An infrared lamp looks out through the side of a toy aircraft to find walls. A holder must aim it and keep its light from leaking into the body, where a receiver would pick it up.

Datum: centre of the holder's mouth, with the axis pointing outward. The mouth stands 0.5 mm out from the body's side, or flush with the hood at the tail.
- Lamp: 3.0 mm across and 4.3 mm long, with a flange 3.8 mm across and 1 mm thick behind it. It is pushed in from inside. A stop stands 6.1 mm behind the datum.
- The holder lies in a seat split along its axis between two covers. The seat is 4.5 mm across, with a groove from 1.9 to 2.9 mm behind the datum, 5.6 mm across and 4.6 mm between two flats.
- It may not slide or turn when the lamp's wires are pulled.
- 400,000 a year, fitted by hand.

Light must leave only at the front, so the holder is a tube, closed all round, in black nylon 6. The black must be carbon, as some black dyes let infrared through. Injection moulding suits the number, and two pins that meet at the collar form the bore.

The tube is 4.3 mm across and 5 mm long. Its bore of 2.95 mm grips the 3.0 mm lamp firmly, and a small bevel at the rear guides it in. Over 2.5 mm of contact, with a modulus of 1200 MPa and friction of 0.25, it takes about 35 N to push the lamp home, and about twice that while the nylon is fresh and dry. A small hand press does it, with a punch that is slotted for the legs and bears on the flange. With the flange against the rear end, the lamp's tip sits 0.7 mm inside the mouth, where it is shaded and can't be knocked. The flange then ends 6.0 mm behind the mouth, 0.1 mm short of the stop.

The flange stands behind the tube, and its bare edge and back would leak light into the body, so the tube alone misses that need. Once the lamp is home, both are therefore coated with a black, insulating lacquer, again coloured with carbon so that it stops infrared. The coat runs on to the tube's rear end, which shuts the joint, and goes round the roots of the legs. It is at most 0.05 mm thick, which leaves at least 0.05 mm in front of the stop, and it dries before the holder goes into its seat.

A collar 0.8 mm thick and 5.4 mm across drops into the groove with 0.1 mm of play at each face and takes the pull of the wires together with the stop, which the coated flange meets first. Two flats, 4.4 mm apart, keep it from turning.

The part in build123d (millimetres):

```python
"""Sensor tube."""

from build123d import *

TUBE_D = 4.3
TUBE_BORE = 2.95
TUBE_L = 5  # the lamp's flange stands behind it, and is lacquered black once the lamp is home
COLLAR_D, COLLAR_AT, COLLAR_L = 5.4, 2, 0.8


def turned(profile):
    """A solid of revolution about z from (radius, height) corners."""
    with BuildPart() as solid:
        with BuildSketch(Plane.XZ):
            with BuildLine():
                Polyline(*profile, close=True)
            make_face()
        revolve(axis=Axis.Z)
    return solid.part


def collar(play=0):
    """The collar of a sensor tube; its two flats keep the tube from turning."""
    with BuildPart() as ring:
        with BuildSketch(Plane.XY.offset(play - COLLAR_AT)):
            Circle(COLLAR_D / 2 + play)
            Rectangle(2 * COLLAR_D, TUBE_D + 0.1 + 2 * play, mode=Mode.INTERSECT)
        extrude(amount=-COLLAR_L - 2 * play)
    return ring.part


r, bore = TUBE_D / 2, TUBE_BORE / 2
with BuildPart() as tube:
    add(turned([(0, 0), (r - 0.03, 0), (r, -COLLAR_AT), (r - 0.04, -TUBE_L), (0, -TUBE_L)]))
    add(collar())
    add(turned([(0, 0), (bore + 0.06, 0), (bore, -COLLAR_AT), (bore, 0.3 - TUBE_L), (bore + 0.15, -TUBE_L), (0, -TUBE_L)]), mode=Mode.SUBTRACT)

result = tube.part
```
